- Holds the port thruster's motor in its duct, and must cancel most of the propeller's torque on the vehicle: 0.10 N m rated, 0.16 peak, both ways.
- Datum: the motor's mounting face on the shaft; z aft, toward a right-hand propeller whose blades begin at z = 30.8.
- Motor: 28 mm across, turning from z = 7.5. M3 holes at radius 8 on one diameter and 9.5 on the other. Its 3 mm lead leaves at z = 3.8, 45 degrees from vertical, up and inboard.
- Aft duct: starts at z = 6, inner radius 29.3, narrowing by 0.6 degrees. Two 2.9 screws enter it at radius 37.5, above and below.
- Forward duct: its socket, radius 31.35, covers z = -3 to 0.
- Shell ribs stand 3.85 mm either side of the screws' line, in to radius 34.5.
- Thrust: 19 N peak. Sea water. 3,000 a year.

Plain struts would hold the motor but leave the propeller's swirl in the jet, and with it the torque on the vehicle. So the struts become eight guide vanes, 29 mm long. They run nearly straight for 15 mm, then curl 3.5 mm aside with the propeller's hand, to about 23 degrees. I expect them to cancel some three quarters of the torque ahead; the curl is the size to tune in a tank.

The vanes end 4.8 mm before the blades. Their inner edges clear the turning motor by 0.9 mm or more, and their outer edges draw in so that they lead the aft duct on.

Only the 3 mm thick hub carries the motor. Thrust shears 8 x 1.5 x 3 = 36 mm² at the roots: 0.5 MPa. Bending counts for more. Thrust puts 19 / 8 = 2.4 N on each vane, 14.5 mm from the ring: at most 34 N mm on 1.5 x 3² / 6 = 2.25 mm³, or 15 MPa. The peak torque, 160 / 8 = 20 N mm a vane, is met by 0.69 N at the ring's 29 mm: at most 10 N mm on 3 x 1.5² / 6 = 1.125 mm³, or 9 MPa. Together that is 24 MPa; soaked, the nylon bears 80. Slots in the hub accept both hole circles, so the motor can be turned by quarters. The ears, 7.4 mm wide, fit between the shell's ribs, and a single notch passes the lead.

Glass-filled nylon is moulded in a two-plate tool. Draft on the vanes lets it open along the shaft without slides.

CAD program (CadQuery, mm):

```python
"""Port mount. Its struts are guide vanes of the propeller's hand, which keep the propeller's torque from rolling the vehicle.

Running ahead they swirl the water against the propeller; running astern they take its swirl out. X is up and Y outboard, so the notch for the motor's lead faces up and inboard."""

import math
import cadquery as cq

CLEAR = 3.2
DUCT_R, DUCT_WALL = 29, 2.2
MOUNT_HUB, MOUNT_SEAT, MOUNT_EAR_R, MOUNT_EAR = 3, 6, 37.5, 3  # along the shaft from the motor's face
VANES, VANE_TURN, VANE_T = 8, 15, (1.5, 1)  # guide vanes: count; degrees from an ear to the first; thickness fore and aft
VANE_KNEE, VANE_END, VANE_CURL = 12, 26, 3.5  # along the shaft, where they begin to curl and where they end; how far they curl aside
VANE_LEAN, VANE_TAPER = 1, 3  # degrees of draft, on their straight part and on their free edges
MOTOR_HOLES = [(8, 0), (-8, 0), (0, 9.5), (0, -9.5)]  # M3 at 16 and 19 mm, the standard face of 22xx motors
MOTOR_D = 28
LEAD_Z = 3.8


def turned(profile):
    """A solid of revolution about Z from (radius, z) corners."""
    return cq.Workplane("XZ").polyline(profile).close().revolve(360, (0, 0, 0), (0, 1, 0))


MOUNT_HUB_R, MOUNT_BORE_R = MOTOR_D / 2 + 0.5, DUCT_R + 0.1  # the bore at its wide end


def lead_notch(side):
    z0, z1 = LEAD_Z - 1.8, MOUNT_SEAT + 1
    wide = 1.8 + (z1 - z0) * math.tan(math.radians(2))
    return (
        cq.Workplane("YZ", origin=(DUCT_R - 1, 0, 0))
        .polyline([(-1.8, z0), (1.8, z0), (wide, z1), (-wide, z1)])
        .close()
        .extrude(DUCT_WALL + 2)
        .rotate((0, 0, 0), (0, 0, 1), 45 * side)
    )


def vane_ring(section):
    """A section across and along the shaft, at each vane's place: rooted in hub and ring, and clear of the turning motor and the aft duct."""
    taper = math.tan(math.radians(VANE_TAPER))
    span = turned([(MOUNT_HUB_R - 1, -MOUNT_HUB), (DUCT_R + 1, -MOUNT_HUB), (DUCT_R + 1, MOUNT_SEAT), (MOUNT_BORE_R, MOUNT_SEAT),
                   (MOUNT_BORE_R - taper * (VANE_END - MOUNT_SEAT), VANE_END), (MOUNT_HUB_R + taper * VANE_END, VANE_END), (MOUNT_HUB_R, 0), (MOUNT_HUB_R - 1, 0)])
    vane = section.extrude(DUCT_R + DUCT_WALL).intersect(span.rotate((0, 0, 0), (0, 0, 1), 180))
    return [vane.rotate((0, 0, 0), (0, 0, 1), VANE_TURN + 360 * k / VANES) for k in range(VANES)]


def curl_middle(knee, end):
    """The middle of the arc that leaves the knee along the straight part and runs to the end."""
    across, along = end[0] - knee[0], end[1] - knee[1]
    lean, chord = math.radians(VANE_LEAN), math.atan2(across, along)
    reach = math.hypot(across, along) / 2 / math.cos((chord - lean) / 2)
    angle = (chord + lean) / 2
    return knee[0] + reach * math.sin(angle), knee[1] + reach * math.cos(angle)


def vane_section():
    """Straight from the front edge to the knee, then curled."""
    lean = (MOUNT_HUB + VANE_KNEE) * math.tan(math.radians(VANE_LEAN))
    knees = [(fore + lean, VANE_KNEE) for fore in (0, VANE_T[0])]
    ends = [(VANE_CURL + aft, VANE_END) for aft in (0, VANE_T[1])]
    return (
        cq.Workplane("YZ")
        .moveTo(0, -MOUNT_HUB)
        .lineTo(*knees[0])
        .threePointArc(curl_middle(knees[0], ends[0]), ends[0])
        .lineTo(*ends[1])
        .threePointArc(curl_middle(knees[1], ends[1]), knees[1])
        .lineTo(VANE_T[0], -MOUNT_HUB)
        .close()
    )


struts = vane_ring(vane_section())

out = DUCT_R + DUCT_WALL
part = turned([(DUCT_R, -MOUNT_HUB), (out - 0.5, -MOUNT_HUB), (out - 0.1, 0.5 - MOUNT_HUB), (out, MOUNT_SEAT), (MOUNT_BORE_R, MOUNT_SEAT)])
part = part.union(cq.Workplane("XY").circle(MOUNT_HUB_R).extrude(-MOUNT_HUB))
for strut in struts:
    part = part.union(strut)

ears = (
    cq.Workplane("XY", origin=(0, 0, MOUNT_SEAT))
    .slot2D(2 * MOUNT_EAR_R + 7.4, 7.4)
    .extrude(-MOUNT_EAR)
    .moveTo(0, 0)
    .circle(DUCT_R + 1)
    .cutBlind(-MOUNT_EAR)
    .pushPoints([(MOUNT_EAR_R, 0), (-MOUNT_EAR_R, 0)])
    .circle(CLEAR / 2)
    .cutBlind(-MOUNT_EAR)
)
part = part.union(ears)

motor_holes = (
    cq.Workplane("XY")
    .circle(4)
    .polarArray((MOTOR_HOLES[0][0] + MOTOR_HOLES[2][1]) / 2, 0, 360, 4)
    .slot2D(MOTOR_HOLES[2][1] - MOTOR_HOLES[0][0] + 3.3, 3.3)
    .extrude(-MOUNT_HUB)
)
result = part.cut(motor_holes).cut(lead_notch(-1))
```
